- Last gear of a small robot joint: an inner-toothed ring that a clutch grips by its two flat faces.
- Datum: the joint's axis.
- Pinion: 20 teeth, module 0.6, 20°, 7 mm wide, its axis 6.0 mm off the datum. Ratio 2:1.
- A fixed bridge, 22.4 mm across on the datum axis, stands inside the ring.
- The ring turns in a cup of 32.06 bore, which centres it.
- Friction rings, 26.5 to 31.7 across, press on both faces with 3040 N.
- The clutch slips at 8.8 N m, so the teeth never see more.
- Greased. 600 a year.

Twice the pinion's teeth gives 40, on a 24 mm pitch circle, which agrees with the 6.0 mm offset. The outside is 32 mm, for a running fit of 0.03 mm a side in the cup.

The teeth are cut short inward, at 0.7 module. Their tips lie at 23.16 mm and clear the bridge by 0.38 mm. The roots lie at 25.5 mm, inside the friction rings, so these press on solid metal.

At slip, one tooth takes 8.8 / 0.012 = 733 N. With a width of 6 mm, a depth of 1.17 and a root 1.64 thick, that bends it to 6 x 733 x 1.17 / (6 x 1.64²) = 319 MPa. Hardened 42CrMo4 bears this and keeps the clutch faces from scoring.

The ring is turned, and its teeth run right through, so they can be broached before hardening.

The model, in FreeCAD:

```python
"""Output gear."""

import math

import FreeCAD as App
import Part
from FreeCAD import Vector

GEAR_W = 6
MODULE_MODULE, MODULE_TEETH, OUTPUT_GEAR_D = 0.6, (20, 40), 32


def polar(r, angle):
    return Vector(r * math.cos(math.radians(angle)), r * math.sin(math.radians(angle)), 0)


def involute(a):
    return math.tan(a) - a


def flank(module, teeth, backlash, r):
    """Half the angle that an involute tooth fills at radius r."""
    pressure, pitch_r = math.radians(20), module * teeth / 2
    thick = module * math.pi / 2 - backlash
    return math.degrees(thick / 2 / pitch_r + involute(pressure) - involute(math.acos(pitch_r * math.cos(pressure) / r)))


def gear(module, teeth, backlash, addendum, dedendum):
    """Involute teeth of 20 degrees, the first on the x axis."""
    pitch_r = module * teeth / 2
    root, tip = pitch_r - module * dedendum, pitch_r + module * addendum
    middle = (root + tip) / 2

    def at(r, side, k):
        return polar(r, 360 * k / teeth + side * flank(module, teeth, backlash, r))

    edges = []
    for k in range(teeth):
        edges += [
            Part.Arc(at(root, -1, k), at(middle, -1, k), at(tip, -1, k)).toShape(),
            Part.Arc(at(tip, -1, k), at(tip, 0, k), at(tip, 1, k)).toShape(),
            Part.Arc(at(tip, 1, k), at(middle, 1, k), at(root, 1, k)).toShape(),
            Part.Arc(at(root, 1, k), polar(root, 360 * (k + 0.5) / teeth), at(root, -1, k + 1)).toShape(),
        ]
    return Part.Face(Part.Wire(edges))


def output_teeth():
    return gear(MODULE_MODULE, MODULE_TEETH[1], backlash=-0.05, addendum=1.25, dedendum=0.7)


def make_output_gear():
    # inner teeth; the clutch grips its faces
    ring = Part.makeCylinder(OUTPUT_GEAR_D / 2, GEAR_W)
    return ring.cut(output_teeth().extrude(Vector(0, 0, GEAR_W)))


result = make_output_gear()
Part.show(result)
```
